A servo of 0.37 N m, turning through 180°, has to wind one 0.7 mm coated steel wire while it pays out another, with about 25 mm of travel; a hand has five such drives, so 250 of these are needed a year. The servo's spline has 25 teeth, 5 mm over the tips and 3.3 mm long, with an M2.5 thread in its end for a screw and a 6 mm washer, and the wires leave on opposite sides, each 9 mm from the shaft's axis, at 2.1 and 6.4 mm above the spline's foot. The next drum's axis is 24 mm away, and each wire must be pulled taut and fixed from the open face with the servo in place.

With the wires at 9 mm radius, half a turn gives 28 mm, enough for the travel, and stall pulls 0.37 / 0.009 = 41 N. The part is round, so it is turned in 6061-T6, broached for the spline and drilled in a jig.

It is 20 mm across, which leaves 4 mm to the next drum. Each of the two grooves is 2.5 mm wide, so three turns lie side by side: the working one and two dead ones. With friction of 0.1 the dead turns cut 41 N to about 12 N at the clamp.

A 2.5 mm hole breaks into both groove floors and leads the wire ends up to the open face. There an M2.5 screw and washer pinch each one. The face lies 0.4 mm below a 15 mm boss, so the washer squeezes the wire to 0.4 mm and no further.

The spline hub is 3.5 mm thick, slightly more than the spline, so the centre screw really clamps it. A 6.5 mm bore above it takes the washer.

CAD program (build123d, mm):

```python
"""Drum."""

import math
from build123d import *

CUT = Mode.SUBTRACT
WIRE_D = 0.7
SPLINE = (4.4, 5)
SPLINE_TEETH = 25
DRUM_R = 9
DRUM_D = 20
DRUM_W = 9
DRUM_HUB = 3.5
DRUM_BORE = 6.5
DRUM_GROOVES = (2.1, 6.4)
DRUM_GROOVE_W = 2.5
TAIL_HOLE, TAIL_R, TAIL_ANGLE = 2.5, 7.9, -10                   # leads both wires' tails from their grooves to the face
CLAMP_R, CLAMP_ANGLE, CLAMP_BOSS, WIRE_PINCHED = 5.8, 60, 15, 0.4


def round_z(r, angle):
    """(x, y) of a point turned about Z from +X."""
    return r * math.cos(math.radians(angle)), r * math.sin(math.radians(angle))


WIRES = {"closing": (1, DRUM_GROOVES[0]), "opening": (-1, DRUM_GROOVES[1])}     # the side of the drum that it leaves, and its groove
CLAMP_AT = [round_z(CLAMP_R, TAIL_ANGLE - side * CLAMP_ANGLE) for side, _ in WIRES.values()]
SPLINE_POINTS = [round_z(SPLINE[k % 2] / 2, 180 * k / SPLINE_TEETH) for k in range(2 * SPLINE_TEETH)]

# After two dead turns each wire comes out on the face, is pulled taut, and is pinched under a washer beside the boss
with BuildPart() as drum:
    with BuildSketch(Plane.XZ):
        Polygon((0, 0), (DRUM_D / 2, 0), (DRUM_D / 2, DRUM_W - WIRE_PINCHED), (CLAMP_BOSS / 2, DRUM_W - WIRE_PINCHED), (CLAMP_BOSS / 2, DRUM_W),
                (DRUM_BORE / 2, DRUM_W), (DRUM_BORE / 2, DRUM_HUB), (0, DRUM_HUB), align=None)
        with Locations(*[(DRUM_R - WIRE_D / 2, z) for z in DRUM_GROOVES]):
            Rectangle(DRUM_D, DRUM_GROOVE_W, align=(Align.MIN, Align.CENTER), mode=CUT)
    revolve(axis=Axis.Z)
    with BuildSketch():
        Polygon(*SPLINE_POINTS, align=None)
    extrude(amount=DRUM_HUB, mode=CUT)
    with Locations(round_z(TAIL_R, TAIL_ANGLE)):
        Hole(TAIL_HOLE / 2)
    with Locations(*CLAMP_AT):
        Hole(2.5 / 2)

result = drum.part
```
